On each side of a humanoid robot's belly a 3.1 kg battery pack hangs on a tray that one person must be able to load alone. The tray fixes to the edge of a 12 mm deck with three M4 threads 28 mm apart; from the middle one, the pack offers M5 screw passages at ±37.5 mm, 41 below and 17 above, and 6.2 mm locating holes, 15 deep, at ±37.5 mm, 21 below, while its plug, 21 x 10 mm, looks inward 33 below. A clamp for a 10 mm cable also needs an M4 thread, 23 mm ahead and 44 below. Walking may double the pack's weight, and 100 trays a year are needed.

The load is small: 3.1 kg at 2 g is 61 N. What matters is that the pack can be hung up before it is screwed on. Two 6 mm dowels are therefore pressed into the tray and stand 14 mm out of it. The pack slides onto them and stays there while its four screws go in.

The tray is a flat plate of 6061-T6, 96 x 78 x 6 mm, milled in one pass round with 8 mm corners. Six millimetres gives the M5 threads 7.5 turns. The deck's three M4 heads are counterbored 4 mm, so they end flush and the pack lies flat over them.

A 26 x 28 mm window lets the plug through. The cable clamp's thread is drilled on both sides of the middle, so the same tray serves left and right.

The model, in build123d:

```python
"""Battery tray."""

import math
from functools import cache
from typing import NamedTuple
from build123d import *

WAIST_Z = 1132


def both(points):
    """The points and their mirror images across the first coordinate."""
    return [(s * p[0], *p[1:]) for p in points for s in (1, -1)]


LEAD_IN = 0.5                   # chamfer on pilots, seats and shaft ends
DOWEL = 6
CLEAR = {2: 2.4, 2.5: 2.9, 3: 3.4, 4: 4.5, 5: 5.5, 6: 6.6, 8: 9, 10: 11}
SINK = {2: 4.4, 2.5: 5.2, 3: 6.2, 4: 7.6, 5: 9.2, 6: 10.8, 8: 14, 10: 18.5}      # counterbores
BEARINGS = {"688": (8, 10.6, 16, 5), "6802": (15, 17.9, 24, 5), "6803": (17, 19.9, 26, 5), "6904": (20, 25.6, 37, 9)}   # bore, inner ring, outside, width
SHIELD = 3.5
COVER_END = 2
BOARD, BOARD_D, BOARD_CIRCLE, BOARD_SCREW = 1.6, 66, 59, 2.5
BULKHEAD, BULKHEAD_WEB = 7, 3   # the housing's wall between reducer and motor, and what its recess leaves


class Brake(NamedTuple):
    name: str
    d: float
    length: float
    circle: float
    slip: float                 # N m at which its hub slips
    grams: tuple                # of body and disc


class Module(NamedTuple):
    name: str
    d: float                    # over the reducer's case
    gear: float                 # reducer length
    race: float                 # of which the output bearing takes so much
    shoulder: float             # the face by which it is mounted
    barrel: float
    bolts: int                  # through the case, and as many on the output
    case_circle: float
    case_screw: float
    out_d: float
    out_circle: float
    out_screw: float
    spigot: float
    spline: float               # pitch diameter of the gear
    stator: float
    air_gap: float              # diameter between stator and rotor
    yoke: float                 # bore of the rotor's magnet ring
    stack: float
    coil: float                 # height of the end turns
    bearing: str
    tie_circle: float
    tie: float
    rib: float                  # end shield to driver board
    headroom: float             # driver board to cover
    board_d: float = BOARD_D
    board_circle: float = BOARD_CIRCLE
    board_screw: float = BOARD_SCREW
    pin: float = 4              # output encoder pin
    socket_y: float = -20
    plug_y: float = 27.5        # the motor's plug
    plug: tuple = (3.3, 1.9, 8)                       # its pitch, the board's holes for its socket, and its height
    lead: tuple = (4, 8.5)      # the sleeve round the motor's leads, and the width of their slot
    pad: tuple = (38, 7, 18, 3.5)                     # thermal pad over the transistors: length, width, y, free thickness
    brake: Brake = None
    recess: tuple = (BULKHEAD - BULKHEAD_WEB, 2)      # for the end turns, in the housing and in the end shield
    fluted: bool = False

    @property
    def necked(self):
        """A long-cup reducer is mounted by its own flange, and its neck runs on through the ring."""
        return self.shoulder < self.gear

    @property
    def bulkhead(self):
        return self.gear + BULKHEAD

    @property
    def iron(self):
        return self.bulkhead - self.recess[0] + 1 + self.coil

    @property
    def back(self):
        return self.iron + self.stack + self.coil + 2 - self.recess[1]

    @property
    def hub(self):
        """Depths between which the rotor sits on its shaft; the magnet ring overhangs the bearings."""
        return self.iron + self.recess[0], self.iron + self.stack - self.recess[1]

    @property
    def board(self):
        return self.back + SHIELD + self.rib

    @property
    def length(self):
        return self.board + BOARD + self.headroom + COVER_END

    @property
    def pilot(self):
        """The barrel as turned, to slide into its ring."""
        return round(0.9985 * self.barrel, 2)

    @property
    def journal(self):
        return BEARINGS[self.bearing][0]

    @property
    def sink(self):
        """Depth of the counterbores in the case."""
        return max(self.case_screw, 5)

    @property
    def micro(self):
        """It takes a bought drive board."""
        return self.board_d < BOARD_D

    @property
    def stop_pin(self):
        return self.case_screw + 1


BRAKE = Brake("Brake", 48, 10, 42, 3.2, (105, 18))
MEDIUM = Module("Medium", 116, 52, 16, 43, 94, 6, 105, 5, 84, 68, 6, 32, 64, 78, 57, 49, 18, 3.5, "6802", 85, 3, 17, 3.9, brake=BRAKE, fluted=True)
PLATE = 12
DECK_TOP = 72
YAW_Z = WAIST_Z + DECK_TOP
YAW_DECK_Z, YAW_DECK_HALF = YAW_Z + MEDIUM.shoulder, 120
PACK_X = YAW_DECK_HALF + 6
PACK_BOTTOM = 1196
PACK_KNEE = 1283
TRAY_THICK, TRAY_HALF, TRAY_SCREWS = PACK_X - YAW_DECK_HALF, 48, [(y, YAW_DECK_Z + PLATE / 2) for y in (-28, 0, 28)]       # y from the pack's middle
PACK_GAP = 37.5                 # three tiers of 18650 cells lie end to end, 18 places in each; screws and pins go into the two 10 mm gaps between them
PACK_SCREWS = both([(PACK_GAP, 1212), (PACK_GAP, 1270)])
PACK_PINS = both([(PACK_GAP, 1232)])
PACK_PLUG_Z = 1220              # its plug looks inward, through the tray
LEG_CLAMP = (23, 1209)


def section_of(corners):
    """Half section of a round piece from (diameter, z) or (diameter, z, chamfer) corners."""
    points = []
    for before, here, after in zip(corners[-1:] + corners[:-1], corners, corners[1:] + corners[:1]):
        p = Vector(here[0] / 2, here[1])
        points += [p + (Vector(q[0] / 2, q[1]) - p).normalized() * here[2] for q in (before, after)] if len(here) > 2 else [p]
    return Plane.XZ * Face(Wire.make_polygon(points))


def rounded_of(corners, radius):
    """A polygon with its corners rounded; a third number gives a corner a radius of its own."""
    ends = []
    for before, here, after in zip(corners[-1:] + corners[:-1], corners, corners[1:] + corners[:1]):
        p = Vector(*here[:2])
        u, v = ((Vector(*q[:2]) - p).normalized() for q in (before, after))
        back = (here[2] if len(here) > 2 else radius) / math.tan(math.radians(u.get_angle(v)) / 2)
        ends.append((p + u * back, p + v * back, -u))
    edges = []
    for (a, b, way), (c, _, _) in zip(ends, ends[1:] + ends[:1]):
        if (b - a).length > 1e-6:
            edges.append(Edge.make_tangent_arc(a, way, b))
        if (c - b).length > 1e-6:
            edges.append(Edge.make_line(b, c))
    return Face(Wire(edges))


def slab(face, plane, start, end):
    """The outline on a plane, extruded from one height over it to another."""
    return Solid.extrude(plane.offset(start) * face, plane.z_dir * (end - start))


def spun(corners):
    return Solid.revolve(section_of(corners), 360, Axis.Z)


def at_points(plane, points, tool):
    return [tool.moved(plane.location * Pos(*p)) for p in points]


def bores(plane, points, d, depth, lead=0):
    """Holes that enter at the plane and run against its normal, with a lead-in at the mouth."""
    mouth = [(d + 2 * lead, 0), (d, -lead)] if lead else [(d, 0)]
    return at_points(plane, points, spun([(0, 0), *mouth, (d, -depth), (0, -depth)]))


def clearances(plane, points, screw, depth, sunk=0):
    """Clearance holes, counterbored so deep."""
    mouth = [(SINK[screw], 0), (SINK[screw], -sunk), (CLEAR[screw], -sunk)] if sunk else [(CLEAR[screw], 0)]
    return at_points(plane, points, spun([(0, 0), *mouth, (CLEAR[screw], -depth), (0, -depth)]))


def facing(way, at, x_dir=None):
    """The plane that looks along a signed axis ("+X") and cuts that axis at a coordinate; on it, points are (y, z), (x, z) or (x, y), the first one reversed on -X, +Y and -Z."""
    normal = Vector(*[(way[1] == a) * (1 if way[0] == "+" else -1) for a in "XYZ"])
    across = x_dir or {"+X": (0, 1, 0), "-X": (0, -1, 0), "+Y": (-1, 0, 0), "-Y": (1, 0, 0), "+Z": (1, 0, 0), "-Z": (-1, 0, 0)}[way]
    return Plane(Vector(*[(way[1] == a) * at for a in "XYZ"]), x_dir=across, z_dir=normal)


SIDE = facing("+X", 0)


def oblong(x0, y0, x1, y1, radius=0):
    return rounded_of([(x0, y0), (x1, y0), (x1, y1), (x0, y1)], radius)


def cut(tools):
    add(tools, mode=Mode.SUBTRACT)


def dowel_seats(plane, points, deep, d=DOWEL):
    return bores(plane, points, round(0.995 * d, 2), deep, LEAD_IN)


@cache
def make_battery_tray():
    """x = 0 is the face on the deck; y counts from the middle deck screw, and z from the robot's floor, so that this screw lies at z = 1253."""
    face = facing("+X", TRAY_THICK)
    with BuildPart() as part:
        add(slab(oblong(-TRAY_HALF, PACK_BOTTOM + 6, TRAY_HALF, PACK_KNEE - 3, 8), SIDE, 0, TRAY_THICK))
        cut([slab(oblong(-13, PACK_PLUG_Z - 10, 13, PACK_PLUG_Z + 18, 7), SIDE, 0, TRAY_THICK)])
        cut(clearances(face, TRAY_SCREWS, 4, TRAY_THICK, 4) + bores(face, PACK_SCREWS, 5, TRAY_THICK) + bores(face, both([LEG_CLAMP]), 4, TRAY_THICK) + dowel_seats(face, PACK_PINS, TRAY_THICK))
    return part.part


result = make_battery_tray()
```
